A robot's chest cover ends above the waist. Its lowest strip is a separate piece, and this is the rear part of it, for the right half of the body only.

All in mm: heights above the deck, sideways from the middle plane, fore and aft from the upright plane through the shoulder axis.

- The chest cover joins it at 1,019, about 137 out and 115 back at its widest. A tongue 1.35 thick hangs 3 lower, its face 1.65 under the skin. The joint is glued.
- The front hem ends at the shoulder plane with a tongue of the same section, 3 long. This joint stays unglued, as the front of the cover comes off.
- Inside, the chest floor lies from 1,002 to 1,008. It reaches 127 out and 94 back. Screw heads under it hang down to 998 and reach 126.5 out.
- Below, a fixed belly cover ends at 972, 102 out and 98 back. This part turns over it by 45° each way.
- The left side is open to view.

No load but its own weight. Make 5 a year for indoor use.

The strip has to carry the chest's line down to the narrower belly. It runs from 1,019 to 975, drawing in from about 137 to 112 mm out, and stops 3 mm above the belly cover so that the chest turns freely.

Its wall is 3 mm. That leaves about 3 mm beside the chest floor, and about 2 beside the screw heads under it.

Along the top and the front end the inner part of the wall is cut away for 3 mm. The 1.35 mm lip that stays covers the neighbours' tongues with 0.3 of play. The laps line up the skin, and the top one gives the glue an area, so the strip needs no screws or posts. The front one gets no glue, or the cover could not be opened.

The inner faces follow the flare right down to the foot, about 3 and 1.35 mm under the skin. If they ran straight down over the last millimetre, the wall at the side would be only about 2.3 mm thick there, and the lip of the front end about 0.65, which breaks easily in cleaning and handling.

The front hem's designer is asked to move the face of its tongue in to a true 1.65 mm under the skin down to the foot, or it would stand about 0.4 into this lip. The front hem's own inner face must go in to a true 3 with it, or its tongue would be left only about 0.65 thick at the foot.

A narrow flat wall in the middle plane closes the edge that visitors see from the bare side and leaves the frame free.

PA12 printed from powder takes filler and paint like the rest of the cover, and needs no tool.

The part in CadQuery (millimetres):

```python
"""Chest hem back. z = 0 on the deck, x = 0 in the middle plane, the body's right toward -x; y = 0 lies 32 behind the shoulder axis, and +y looks back."""

import math
import cadquery as cq

SHOULDER = (195, -32, 1345)
WALL = 3
LAP, LAP_PLAY = 3, 0.3  # at each seam the inner half of one wall laps under the outer half of the other
CHEST_ROWS = [(975, 112, -96, 66, 3.6), (992, 129, -115, 77, 3.8), (1014, 137, -127, 83, 4), (1045, 139, -131, 86, 4), (1110, 140, -133, 88, 4), (1220, 140, -131, 88, 4), (1305, 140, -124, 86, 4), (1392, 138, -117, 82, 4)]
HEM_Z = 1019


def section(z, w, front, back, n):
    """A superellipse across Z."""
    mid, edges = (front + back) / 2, []
    turns = [k * math.pi / 400 for k in range(401)]
    rise = [abs(math.sin(t)) ** (2 / n) if 0 < k < 400 else 0 for k, t in enumerate(turns)]
    for high in (back - mid, front - mid):
        fine = [cq.Vector(w * math.copysign(abs(math.cos(t)) ** (2 / n), math.cos(t)), mid + high * r, z) for t, r in zip(turns, rise)]
        run = [0]
        for a, b in zip(fine, fine[1:]):
            run.append(run[-1] + (b - a).Length)
        points = [fine[0]]
        for k in range(1, 12):
            s = run[-1] * k / 12
            i = next(j for j in range(400) if run[j + 1] > s)
            points.append(fine[i] + (fine[i + 1] - fine[i]) * ((s - run[i]) / (run[i + 1] - run[i])))
        points.append(fine[-1])
        ways = [cq.Vector(0, way * high, 0).normalized() * (run[-1] / 12) for way in (1, -1)]
        edges.append(cq.Edge.makeSpline(points, tangents=ways, parameters=list(range(13)), scale=False))
    return cq.Wire.assembleEdges(edges)


def rounded(row, depth):
    """Rows that close the top over depth, flat with an edge of that radius."""
    z, w, front, back, n = row
    out = []
    for f in (1, 0.99, 0.97, 0.93, 0.87, 0.8, 0.7, 0.6, 0.5, 0.4, 0.3, 0.2, 0.06):
        edge = depth * (1 - f)
        out.append((z - depth * (1 - math.sqrt(1 - f * f)), w - edge, front + edge, back - edge, n))
    return out


def even(rows):
    """Rows at even steps, on curves that pass through the given ones and never overshoot them."""
    steps = [math.hypot(b[0] - a[0], max(abs(v - u) for u, v in zip(a[1:4], b[1:4]))) for a, b in zip(rows, rows[1:])]
    rates = [[(v - u) / h for u, v in zip(a, b)] for a, b, h in zip(rows, rows[1:], steps)]
    slopes = [rates[0], *([2 * p * q / (p + q) if p * q > 0 else 0 for p, q in zip(a, b)] for a, b in zip(rates, rates[1:])), rates[-1]]
    out, count = [], min(max(round(sum(steps) / 12), 12), 40)
    for i in range(count):
        s, k = i * sum(steps) / (count - 1), 0
        while k < len(steps) - 1 and s > steps[k]:
            s, k = s - steps[k], k + 1
        t, h = s / steps[k], steps[k]
        out.append([(1 + 2 * t) * (1 - t) ** 2 * a + t * (1 - t) ** 2 * h * p + t * t * (3 - 2 * t) * b + t * t * (t - 1) * h * q for a, b, p, q in zip(rows[k], rows[k + 1], slopes[k], slopes[k + 1])])
    return out


def standing(rows, wall, edge):
    """A smooth solid through rows (z, half width, front, back, fullness). With wall: the room inside it, which runs past the open bottom in line with the skin."""
    if wall:
        rows = [*even(rows[:-1]), rows[-1]]  # so that the room follows the skin's curve between the given rows too
        near = [(rows[max(k - 1, 0)], rows[min(k + 1, len(rows) - 1)]) for k in range(len(rows))]
        rows = [
            (r[0], *(r[i] + way * wall * math.hypot(1, (b[i] - a[i]) / (b[0] - a[0])) for i, way in ((1, -1), (2, 1), (3, -1))), r[4])
            for r, (a, b) in zip(rows, near)
        ]
        # 1 further out, along the flare
        first, second = rows[:2]
        rows[0] = tuple(a - (b - a) / abs(second[0] - first[0]) for a, b in zip(first, second))
    top = (rows[-1][0] - wall, *rows[-1][1:])
    rows = [*rows[:-1], *rounded(top, edge - wall)]
    return cq.Solid.makeLoft([section(*r) for r in even(rows)])


def block(x0, y0, z0, x1, y1, z1):
    return cq.Workplane("XY").box(x1 - x0, y1 - y0, z1 - z0, centered=False).translate((x0, y0, z0))


def chest_form(wall):
    """The right half of the chest's body, so far under its skin."""
    return cq.Workplane(obj=standing(CHEST_ROWS, wall, 30)).intersect(block(-300, -300, 900, -wall, 300, 1500))


seam = SHOULDER[1]

# The opening in the middle wall
opening = (
    cq.Workplane("YZ", origin=(-WALL - 1, 0, 0))
    .polyline([(-68, 960), (58, 960), (58, 985), (66, 998), (66, 1012), (79, 1060), (-64, 1060), (-64, 1010)])
    .close()
    .extrude(WALL + 2)
)

# The hem is printed apart and bonded on, for the printer's height
half = (
    chest_form(0)
    .cut(chest_form(WALL))
    .cut(opening)
    .intersect(block(-300, seam - LAP, 900, 300, 300, HEM_Z))
)

# Room for the tongues of the tier above and of the front half
room = chest_form((WALL - LAP_PLAY) / 2)
half = half.cut(room.intersect(block(-300, -300, HEM_Z - LAP, 300, 300, HEM_Z + 1)))
half = half.cut(room.intersect(block(-300, seam - LAP - 1, 900, 300, seam, 1500)))

result = half
```
